This part separates acid at 5 to 180 °C, inside it, from an air cushion outside, and takes up 35 mL once a second in no more than 5 mm of travel, with 10 mm up and 11 mm down at the extremes. From the floor it stands on, its rim lies in a recess 163.6 mm across and 7 mm deep, of which a barrel that clamps it from 117 to 163 mm needs the top 2 mm; O-rings 118 x 3 and 140 x 3 seal below, and leak gutters at 66 mm radius above and below must be joined. Its head ends at 96 mm, under a sprung plate with a hub 19.7 mm across and 3.5 mm long, and a fixed tube 72.1 mm across stands inside. The air is at 3 bar at most up to 100 °C and 2 bar at most above, briefly 7 bar when cold; 400 a year.

Acid at 180 °C and constant flexing call for virgin PTFE. It is turned from a billet: grooved outside while solid, then bored and grooved inside.

With 112 mm outside and 88 mm inside, the mean area is 78.5 cm², so 35 mL takes 4.5 mm. That leaves 2.5 mm to the barrel's 117 mm bore and 8 mm to the tube inside.

Fourteen folds share the travel: 11 mm over the 27 flanks between the gaps is 0.41 mm each. The flanks are 1.2 mm thick between stiffer crests of 3 mm, with 0.5 mm radii at the roots. They slope 5 degrees, so the inner folds drain toward the axis, and no gap is narrower than about 1.2 mm, which a thin blade can reach. The life is still to be tested.

The rim is 5 mm thick, with six 3 mm holes that join the gutters. The 9 mm head has a recess 20 mm across and 4 mm deep, with a flared mouth, to centre the hub.

The model, in build123d:

```python
"""Bellows."""

from math import radians, tan
from build123d import *

EDGE = 0.5
BARREL_D = 163
PLAY = 0.3
DRAINS = 6
DRAIN_D = 3
DRAIN_R = 66
BELLOWS_D, BELLOWS_BORE, BELLOWS_H, HEAD_T, RIM_T = 112, 88, 96, 9, 5
FOLDS, FOLD_PITCH, WALL, CREST, FLANK, FOLD_R = 14, 5.8, 1.2, 3, 5, 0.5
HUB_D = 20
HUB_SEAT = 4
HUB_MOUTH = 23
RIM_D = BARREL_D + PLAY
FOLD_DEPTH = (BELLOWS_D - BELLOWS_BORE) / 2 - CREST
FOLD_ROOT = FOLD_PITCH / 2 - WALL - (FOLD_DEPTH - CREST) * tan(radians(FLANK))
FOLD_MOUTH = FOLD_ROOT + 2 * FOLD_DEPTH * tan(radians(FLANK))
OUTER_FOLDS = [RIM_T + FOLD_MOUTH / 2 + i * FOLD_PITCH for i in range(FOLDS)]
INNER_FOLDS = [z + FOLD_PITCH / 2 for z in OUTER_FOLDS]
UP, DOWN = (Align.CENTER, Align.CENTER, Align.MIN), (Align.CENTER, Align.CENTER, Align.MAX)


def turned(profile, mode=Mode.ADD):
    """Revolves a section of (diameter, z) points about z."""
    with BuildSketch(Plane.XZ) as section:
        with BuildLine():
            Polyline([(d / 2, z) for d, z in profile], close=True)
        make_face()
    revolve(section.sketch, Axis.Z, mode=mode)


def bore(d, depth):
    Cylinder(d / 2, depth, align=DOWN, mode=Mode.SUBTRACT)


def countersink(mouth, d):
    Cone(d / 2, mouth / 2, (mouth - d) / 2, align=DOWN, mode=Mode.SUBTRACT)


def rims(part, d):
    """The round edges of one diameter, lowest first."""
    return part.edges().filter_by(GeomType.CIRCLE).filter_by(lambda e: abs(2 * e.radius - d) < 0.001).sort_by(Axis.Z)


FLIP = Rot(180, 0, 0)


def fold(mouth_d, root_d):
    """The V-shaped gap between two walls of the bellows, rounded at its root."""
    with BuildPart() as gap:
        turned([(mouth_d, -FOLD_MOUTH / 2), (root_d, -FOLD_ROOT / 2), (root_d, FOLD_ROOT / 2), (mouth_d, FOLD_MOUTH / 2)])
        fillet(rims(gap, root_d), FOLD_R)
    return gap.part


outer, inner = fold(BELLOWS_D, BELLOWS_D - 2 * FOLD_DEPTH), fold(BELLOWS_BORE, BELLOWS_BORE + 2 * FOLD_DEPTH)
with BuildPart() as bellows:
    Cylinder(BELLOWS_D / 2, BELLOWS_H, align=UP)
    Cylinder(RIM_D / 2, RIM_T, align=UP)
    chamfer(rims(bellows, RIM_D)[0], EDGE)
    with PolarLocations(DRAIN_R, DRAINS):  # lead a leak down from the barrel's gutter to the base's
        Hole(DRAIN_D / 2)
    with Locations(FLIP):
        bore(BELLOWS_BORE, BELLOWS_H - HEAD_T)
    with Locations((0, 0, BELLOWS_H)):
        bore(HUB_D, HUB_SEAT)
        countersink(HUB_MOUTH, HUB_D)
    for gap, heights in ((outer, OUTER_FOLDS), (inner, INNER_FOLDS)):
        with Locations([(0, 0, z) for z in heights]):
            add(gap, mode=Mode.SUBTRACT)

result = bellows.part
```
